What it does: presses on a stand's steel column to lock the slider that holds the legs. Positions are from the column's axis and the hand screw's axis, which cross at right angles.

- Column: 25.4 mm diameter, painted.
- Slider's pocket: 12.7 mm wide out to radius 13.8 mm, then narrowing evenly to 8.7 mm at the back wall, open to the column and at the top, back wall at radius 17.5 mm, floor 8 mm below the screw. A 5.9 mm wide slot continues outwards to radius 23.5 mm at the same depth.
- M5 nut, dropped in after this part: radius 19.3 to 24 mm, one corner pointing down, 4.6 mm below the screw.
- Screw: flat tip of 3.8 mm, pushing with 600 N; when locked it stands at radius 15.7 mm.
- The legs push the slider up with 310 N on a normal floor. The slider's own bore resists with about 150 N.
- It must not fall out when the screw is slackened.
- Number: 100,000 a year.

The shoe must supply at least 160 N of grip from a 600 N push. Hard TPU on paint, at a friction of about 0.5, gives 300 N and doesn't scratch the column; the friction needs testing.

The screw's small tip would press on bare TPU with 53 MPa and sink in. I therefore mould the TPU over a steel plate, 16 × 7.5 × 1.5 mm, which cuts this to 5 MPa. A 5.2 mm dimple lets the tip reach the steel. The plate runs the shoe's full length, so the mould can hold it by its ends.

The face is hollowed to the column's radius and is 12 mm wide and 16 mm long. Its lower end stands on the pocket's floor, which takes the drag.

A heel 5 mm wide reaches out to radius 23 mm, starting 4.7 mm below the screw. It lies under the nut, so the shoe can't rise out of the open pocket while the screw holds the nut.

The model, in CadQuery:

```python
"""Brake shoe. The origin is where the column's and the screw's axes cross; X points down the column, Z outwards along the screw."""

import cadquery as cq

DRAFT = 0.5
SHOE_W, SHOE_H, SHOE_SEAM, SHOE_BACK, SHOE_DIMPLE = 12, 16, 13.5, 17.2, 1.5
SHOE_PLATE_W, SHOE_PLATE_T = 7.5, 1.5
HEEL_W, HEEL_R, NUT_DROP = 5, 23, 4.7  # the shoe's heel lies under the nut's corner, so far below the screw
TUBE_D = (25.4, 22, 19, 16)


def shoe_plan(play):
    """The shoe seen along the column, as (radius, across) points."""
    wide, seam, back = SHOE_W / 2 + play, SHOE_SEAM + play, SHOE_BACK + play
    return [(10, -wide), (seam, -wide), (back, 2 - wide), (back, wide - 2), (seam, wide), (10, wide)]


def make_shoe_plate():  # takes the screw's tip and spreads its force
    return (
        cq.Workplane("XY")
        .box(SHOE_H, SHOE_PLATE_W, SHOE_PLATE_T, centered=(True, True, False))
        .edges("|Z")
        .fillet(0.5)
    )


heel_l = SHOE_H / 2 - NUT_DROP
heel = (
    cq.Workplane("XY", origin=(NUT_DROP + heel_l / 2, 0, SHOE_BACK))
    .rect(heel_l, HEEL_W)
    .extrude(HEEL_R - SHOE_BACK, taper=DRAFT)
)
tube = cq.Workplane("YZ").circle(TUBE_D[0] / 2 + 0.04).extrude(SHOE_H / 2, both=True)
dimple = cq.Workplane("XY", origin=(0, 0, SHOE_BACK)).circle(2.6).extrude(-SHOE_DIMPLE)

shoe = (
    cq.Workplane("ZY")
    .polyline(shoe_plan(0))
    .close()
    .extrude(SHOE_H / 2, both=True)
    .union(heel)
    .cut(tube)
    .cut(make_shoe_plate().translate((0, 0, SHOE_BACK - SHOE_DIMPLE - SHOE_PLATE_T)))
    .cut(dimple)
)

result = shoe
```
